This part closes a relief valve on its outlet side, where a 1/4 in tube is held by a two-ferrule nut (7/16-20 UNF) tightened to 20 N m. Measured from the end face of the valve's stainless 316L body, which is 21.8 mm in diameter, a 19 mm bore goes 2.0 mm down to a ledge where a spring 0.3 mm thick must be pinched by its rim, outside 17.4 mm, and the 6 mm pin of the poppet stands 0.5 mm below that face and has to be stopped after rising 1.5 mm. Gas, up to 30 l/min of nitrogen, must still get out when the pin is at its stop; the joint to the body is permanent and vacuum clean, on 60 valves a year.

The outlet bore is 4.6 mm and the pin is 6 mm, so a plain stop would plug its own exit. That decides the inside.

I turn the cap from 316L to match the body for welding. A spigot 18.9 mm wide and 1.7 mm long centres it and presses the spring's rim on the ledge: 1.7 plus 0.3 mm fills the 2.0 mm bore, so the shoulder closes on the body at the same time. The hollow behind the spring is 17.4 mm wide, and its floor lies 1.0 mm beyond the joint, which stops the pin after 1.5 mm.

Across that floor I mill a slot 12 x 4 mm and 2.2 mm deep. Gas enters at both ends beside the pin and runs under it through 2 x 4 x 2.2 = 17.6 mm², slightly more than the bore's 16.6 mm².

The outside stays round at 21.8 mm. A weld 1.2 mm deep takes the nut's torque at about 25 MPa.

The part in CadQuery (millimetres):

```python
"""Valve cap."""

from math import radians, tan
import cadquery as cq

EDGE = 0.3
GAS_BORE = 4.6
FIT_D = 11.11
FIT_L = 10.3
FIT_RELIEF = 2.6
FIT_NECK = 9.4
FIT_NOSE = 1
FIT_MOUTH, FIT_SOCKET, FIT_DEPTH, FIT_SLOPE = 8.5, 6.5, 7.9, tan(radians(20))  # takes tube to 6.48, ASTM A269
VALVE_D, VALVE_SEAM, VALVE_L = 21.8, 9, 13.8
VALVE_WALL = 2
LEDGE = 7
LIFT = 1.5
SPIGOT_D, SPIGOT_BORE, PLAY = 19, 17.4, 0.1  # the cap's spigot pinches the spring's rim on the ledge
GAS_SLOT_W, GAS_SLOT_L, GAS_SLOT_DEPTH = 4, 12, 2.2  # in the cap, past the poppet at its stop
POPPET_L = 6.5
SPRING_T = 0.3
SPIGOT_L, CAP_L = VALVE_SEAM - LEDGE - SPRING_T, VALVE_L - VALVE_SEAM
CAP_STOP = VALVE_WALL + POPPET_L + LIFT - VALVE_SEAM


def threaded(d, neck, start, end):
    """Outline (r, z) from a shoulder: relief, then a thread chamfered at both ends."""
    lead = (d - neck) / 2
    return [(neck / 2, 0), (neck / 2, start), (d / 2, start + lead), (d / 2, end - lead), (neck / 2, end)]


FIT_END = threaded(FIT_D, FIT_NECK, FIT_RELIEF, FIT_L - FIT_NOSE) + [(FIT_NECK / 2, FIT_L)]
FIT_CONE = (FIT_MOUTH - FIT_SOCKET) / 2 / FIT_SLOPE


def turned(*outline):
    return cq.Workplane("XZ").polyline(outline).close().revolve(360, (0, 0), (0, 1))


def tube_fitting_end():
    return turned((GAS_BORE / 2, 0), *FIT_END, (FIT_MOUTH / 2, FIT_L), (FIT_SOCKET / 2, FIT_L - FIT_CONE),
                  (FIT_SOCKET / 2, FIT_L - FIT_DEPTH), (GAS_BORE / 2, FIT_L - FIT_DEPTH))


cap = (
    cq.Workplane("XY")
    .circle(VALVE_D / 2)
    .extrude(CAP_L)
    .faces(">Z").edges().chamfer(EDGE)
    .copyWorkplane(cq.Workplane("XY"))
    .circle((SPIGOT_D - PLAY) / 2)
    .extrude(-SPIGOT_L)
    .faces("<Z").edges().chamfer(EDGE)
    # room for the spring; its floor stops the poppet
    .copyWorkplane(cq.Workplane("XY", origin=(0, 0, -SPIGOT_L)))
    .circle(SPIGOT_BORE / 2)
    .cutBlind(SPIGOT_L + CAP_STOP)
    .copyWorkplane(cq.Workplane("XY", origin=(0, 0, CAP_STOP)))
    .slot2D(GAS_SLOT_L, GAS_SLOT_W)
    .cutBlind(GAS_SLOT_DEPTH)
    .faces(">Z").workplane(origin=(0, 0, CAP_L))
    .hole(GAS_BORE)
    .union(tube_fitting_end().translate((0, 0, CAP_L)))
)

result = cap
```
